We need the ring that keeps the outer races of two angular contact bearings apart in a precision spindle. The bearings are 150 × 210 × 28 mm, mounted back to back in a steel sleeve with a 210 mm bore. Each outer race offers a flat face from 192 to 208 mm diameter; inside that lie the seals, which must not be touched. The inner races are held apart by a steel spacer 20 mm long. The pair keeps its built-in preload, about 3 kN, only if both spacers are the same length. The ring stands still and is clamped axially with the races, by a clamp ring with eight M6 screws. It lives indoors at 0 to 40 °C, in a closed, greased spindle. We build 40 spindles a year, one ring in each.

Length is what matters here: any difference from the inner spacer changes the preload. I turn the ring from C45 tube, 20 mm long, then grind its end faces in the same setting as the inner spacer's, so the two come out equal whatever the exact figure. Steel also expands with the races and the sleeve.

The outside is 209.8 mm, so it slides into the 210 mm bore with 0.1 mm a side and leaves the centring to the bearings. The bore is 192 mm, which keeps it on the race's flat face and off the seals. Inside the chamfers about 4,700 mm² of face bears, and it carries the clamp screws' force as well as the preload. Eight M6 screws at about 9 kN each give 72 kN, so with the 3 kN about 75 kN presses on it with 16 MPa. C45 yields only at 300 MPa or more. The edges are chamfered by 0.5 mm so that no burr gets between the ground faces. The finish is oil alone, because a coating would add thickness after grinding.

The part in build123d (millimetres):

```python
"""Outer spacer."""

import math
from build123d import *

IN_FACE = (Align.CENTER, Align.CENTER, Align.MAX)


def pilot_depth(holes):
    """How deep the drill goes at full width: three pitches past a blind thread."""
    return holes.depth + (0 if holes.through else 3 * holes.pitch)


def pilot_width(holes):
    return round((holes.d - {"tapped": holes.pitch, "reamed": 0.2, "drilled": 0}[holes.kind]) * 20 + 0.01) / 20


def drill_point(d, angle=118):
    return d / 2 / math.tan(math.radians(angle / 2))


def drill(*patterns):
    """Cuts hole patterns in the part that is being built."""
    for holes in patterns:
        with Locations(holes.face), Locations(*holes.spots):
            Cylinder(holes.d / 2, holes.depth, align=IN_FACE, mode=Mode.SUBTRACT)
            if pilot_depth(holes) > holes.depth:
                Cylinder(pilot_width(holes) / 2, pilot_depth(holes), align=IN_FACE, mode=Mode.SUBTRACT)
            if not holes.through:
                with Locations((0, 0, -pilot_depth(holes))):
                    Cone(0, pilot_width(holes) / 2, drill_point(pilot_width(holes)), align=IN_FACE, mode=Mode.SUBTRACT)
            if holes.sunk:
                Cylinder(holes.head / 2, holes.sunk, align=IN_FACE, mode=Mode.SUBTRACT)
            elif holes.head:
                Cone(holes.d / 2, holes.head / 2, (holes.head - holes.d) / 2, align=IN_FACE, mode=Mode.SUBTRACT)
            if holes.lead:
                Cone(holes.head / 2, holes.head / 2 + holes.lead, holes.lead, align=IN_FACE, mode=Mode.SUBTRACT)


def corners(profile):
    """The points (radius, z) of a turned profile, whose rows are (diameter, z) or (diameter, z, chamfer)."""
    plain, points = [Vector(row[0] / 2, row[1]) for row in profile], []
    for k, row in enumerate(profile):
        near = (plain[k - 1], plain[(k + 1) % len(plain)])
        points += [plain[k] + (p - plain[k]).normalized() * row[2] for p in near] if len(row) > 2 else [plain[k]]
    return [(p.X, p.Y) for p in points]


def section_of(profile):
    with BuildSketch(Plane.XZ) as half:
        with BuildLine():
            Polyline(*corners(profile), close=True)
        make_face()
    return half.sketch


def turned(profile, *patterns):
    with BuildPart() as piece:
        revolve(section_of(profile), axis=Axis.Z)
        drill(*patterns)
    return piece.part


def sleeve(inside, outside, low, high, edge=0.5):
    return [(inside, low, edge), (outside, low, edge), (outside, high, edge), (inside, high, edge)]


BEARING_OD = 210
SPACER_L = 20
SLEEVE_LIP = 194
OUTER_SPACER = sleeve(SLEEVE_LIP - 2, BEARING_OD - 0.2, 0, SPACER_L)

result = turned(OUTER_SPACER)
```
